Floor plate of a tiling robot, 200 a year. Datum: centre between the wheels, x right as seen from the front, y rearward, mm.

- Arm tower: eight M12, x ±85/±125, y 222/478; 1,530 N m peak.
- Front wheel carriers, 15 thick, flush both faces: 90 wide, round-ended, arc centres x ±130/±230, y −300.
- Rear rocker: bar 74 wide between (±230, 300), arms 90 wide from there to (±199, 205), beam 90 wide and 280 long against the bar's underside, 120 mm rings 3 below the plate at its ends; swings ±0.75° about a pin 35 below the plate's top. Pin blocks: M10, x ±28, y 239.4/360.6.
- Body posts: M8, x ±359, y −155/315. Covers stand on the plate out to x ±376, y 525; front plate at y −445.
- Pump: M8, x 238/322, y −240/128; 30 mm drain at (280, −190).
- Hopper: M6, x 134/362, y −95/75.
- Electrics tray: M6, x −235/100, y −220/130.
- Battery plug: 80 clear at (−285, 0).
- Cables: 40 mm holes at (0, −330), (−178, 478).
- Return bar: M4, x −340/−258, y −85. Branch fuses: M4, x −338/−256, y −205. Brake chopper: M4, x ±56, y −265.
- Cable ties: 17 M5, placed as in the program, 15 used from above and two from below.

The front carriers settle the thickness: 15 mm S235 plate lies flush with them on both faces. It also gives the M12 threads more than one diameter. With the arm straight ahead, the peak moment puts 1,530 / 0.256 = 6 kN on a row of four tower screws, 1.5 kN each; with the arm out sideways, the outer screws take about 2 kN.

One laser-cut blank carries every opening and hole position, so the units above need no separate location. The laser only marks the threads' centres, as core holes from 3.3 mm for M4 are too narrow to cut in 15 mm plate; they are drilled and tapped afterwards.

The front slots are 90.4 mm wide, which leaves 0.2 mm a side for welding the carriers in. The rocker needs real clearance. At 0.75° its top edge moves 35 × 0.013 = 0.5 mm sideways, and the opening stands at least 3 mm off the arms and 11 mm off the bar. The beam under the bar needs that width: its ends rise 140 × 0.013 = 1.8 mm into the opening, with 3 mm free on each side. The 126 mm holes leave 3 mm round the rings, whose outer edges rise 290 × 0.013 = 3.8 mm.

The outline is 760 mm wide and runs from y −445 to 530. At the sides and rear it reaches at least 4 mm past the covers, so they stand on the plate. The rear corners are cut off obliquely.

CAD program (CadQuery, mm):

```python
"""Deck; z counts up from the floor, and the plate's top lies at z = 330."""

from math import cos, radians, sin
import cadquery as cq

DECK_Z, DECK_T, DECK_X, DECK_Y, TAIL_X, TAIL_Y = 330, 15, 380, 445, 215, 530
BATTERY_PLUG = (-285, 0)
TOWER_Y = 350
TOWER_FOOT_Y = 128
TOWER_SCREWS_X = (-125, -85, 85, 125)
TOWER_SCREWS = [(x, side * TOWER_FOOT_Y) for x in TOWER_SCREWS_X for side in (1, -1)]
WHEEL_X = 230
WHEEL_Y = 300
MODULE = 2
STEER_TEETH = 80
PINION_TEETH = 20
PINION_REACH = MODULE * (STEER_TEETH + PINION_TEETH) / 2
SLEW_D = 120  # crossed roller ring RU85
ROCKER_W = 90
ROCKER_GAP = 3
REAR_PINION_TURN = 18
ROCKER_BLOCK, ROCKER_BLOCK_SCREWS = (80, 25), [(-28, 0), (28, 0)]
ROCKER_BUSH_FLANGE_T = 3  # ISO 2795
ROCKER_BLOCK_Y = ROCKER_W / 2 + 0.1 + ROCKER_BUSH_FLANGE_T + ROCKER_BLOCK[1] / 2
BODY_X = 376
SKIN_T = 2
TUBE = 30
FRAME_FOOT_REACH = 35
FRAME_X = BODY_X - SKIN_T - TUBE / 2
POST_Y = (-190, 350)
PUMP_X = 280
PUMP_SCREWS = [(PUMP_X + x, y) for x in (-42, 42) for y in (-240, 128)]
DRAIN_AT = (PUMP_X, -190)
TANK_X = (156, 340)
TANK_FOOT = 32
TANK_SCREWS_Y = (-95, 75)
TRAY_X = (-250, 115)
TRAY_Y = (-235, 145)
TRAY_MOUNTS = [(x, y) for x in (TRAY_X[0] + 15, TRAY_X[1] - 15) for y in (TRAY_Y[0] + 15, TRAY_Y[1] - 15)]
DECK_UNITS = {"Return bar": ((-299, -85), (70, 24, 35)), "Branch fuses": ((-297, -205), (70, 36, 35)), "Brake chopper": ((0, -265), (100, 44, 60))}
SIDES = (1, -1)


def polar(r, angle):
    return r * cos(radians(angle)), r * sin(radians(angle))


def mirrored(half):
    """An outline from its half on +x."""
    return half + [(-x, y) for x, y in reversed(half)]


def ears(at, size):
    """The two screws of a bought unit."""
    return [(at[0] + side * (size[0] / 2 + 6), at[1]) for side in SIDES]


def wheel_at(sx, sy):
    return sx * WHEEL_X, sy * WHEEL_Y


def pinion_turn(sx, sy):
    """Front pinions stand inboard of their wheels, rear ones ahead of them."""
    return 90 + 90 * sx if sy < 0 else -90 - sx * REAR_PINION_TURN


FRAME_SCREWS = [(side * FRAME_X, y + way * FRAME_FOOT_REACH) for side in SIDES for y, way in zip(POST_Y, SIDES)]
TANK_SCREWS = [(x + way * (TANK_FOOT - 10), y) for x, way in zip(TANK_X, (-1, 1)) for y in TANK_SCREWS_Y]
DECK_CABLE_HOLES = [(0, -330), (-178, 478)]
DECK_GROMMET = 40
DECK_TIES = {"rear right": (135, 175), "rear left": (-160, 156), "aerial": (108, 175), "stops": (-136, 175), "lidar": (-112, 175), "release": (-85, 175),
             "switch": (-297, 170), "charge": (-327, 170), "front guard": (-312, -305), "front lidar": (-305, -372), "locks": (60, 175)}  # on posts
LOW_TIES = {"arm fuse": (-266, -140, -90), "tower": (-40, 158, 0), "pump nose": (200, -225, 0), "pump motor": (200, 60, 0)}  # place and turn
TAIL_TIES = {"tail right": (170, 478), "tail left": (-70, 478)}  # under the deck
ROCKER_BLOCKS = [(0, WHEEL_Y + side * ROCKER_BLOCK_Y) for side in SIDES]


def cut_module(body, sx, sy, width):
    """A slot from the wheel's axis to its pinion's."""
    turn = pinion_turn(sx, sy)
    wheel, half = wheel_at(sx, sy), polar(PINION_REACH / 2, turn)
    middle = (wheel[0] + half[0], wheel[1] + half[1])
    return body.pushPoints([middle]).slot2D(PINION_REACH + width, width, turn).cutBlind(-DECK_T)


rocker_slot = ROCKER_W + 2 * ROCKER_GAP
deck = (
    cq.Workplane("XY", origin=(0, 0, DECK_Z))
    .polyline(mirrored([(DECK_X, -DECK_Y), (DECK_X, DECK_Y), (TAIL_X, TAIL_Y)]))
    .close()
    .extrude(-DECK_T)
    .edges("|Z")
    .fillet(6)
    .pushPoints([wheel_at(sx, 1) for sx in SIDES])
    .hole(SLEW_D + 2 * ROCKER_GAP)
    .pushPoints([(0, WHEEL_Y)])
    .slot2D(2 * WHEEL_X + rocker_slot, rocker_slot)
    .cutBlind(-DECK_T)
)
for sx in SIDES:
    deck = cut_module(deck, sx, 1, rocker_slot)
    deck = cut_module(deck, sx, -1, ROCKER_W + 0.4)

deck = (
    deck.pushPoints([BATTERY_PLUG]).hole(80)
    .pushPoints(DECK_CABLE_HOLES).hole(DECK_GROMMET)
    .pushPoints([(x, TOWER_Y + y) for x, y in TOWER_SCREWS]).hole(12)
    .pushPoints([(x, y) for _, y in ROCKER_BLOCKS for x, _ in ROCKER_BLOCK_SCREWS]).hole(10)
    .pushPoints(FRAME_SCREWS + PUMP_SCREWS).hole(8)
    .pushPoints(TANK_SCREWS + TRAY_MOUNTS).hole(6)
    .pushPoints([at[:2] for at in (DECK_TIES | LOW_TIES | TAIL_TIES).values()]).hole(5)
    .pushPoints([DRAIN_AT]).hole(30)
    .pushPoints([spot for unit in DECK_UNITS.values() for spot in ears(*unit)]).hole(4)
)

result = deck
```
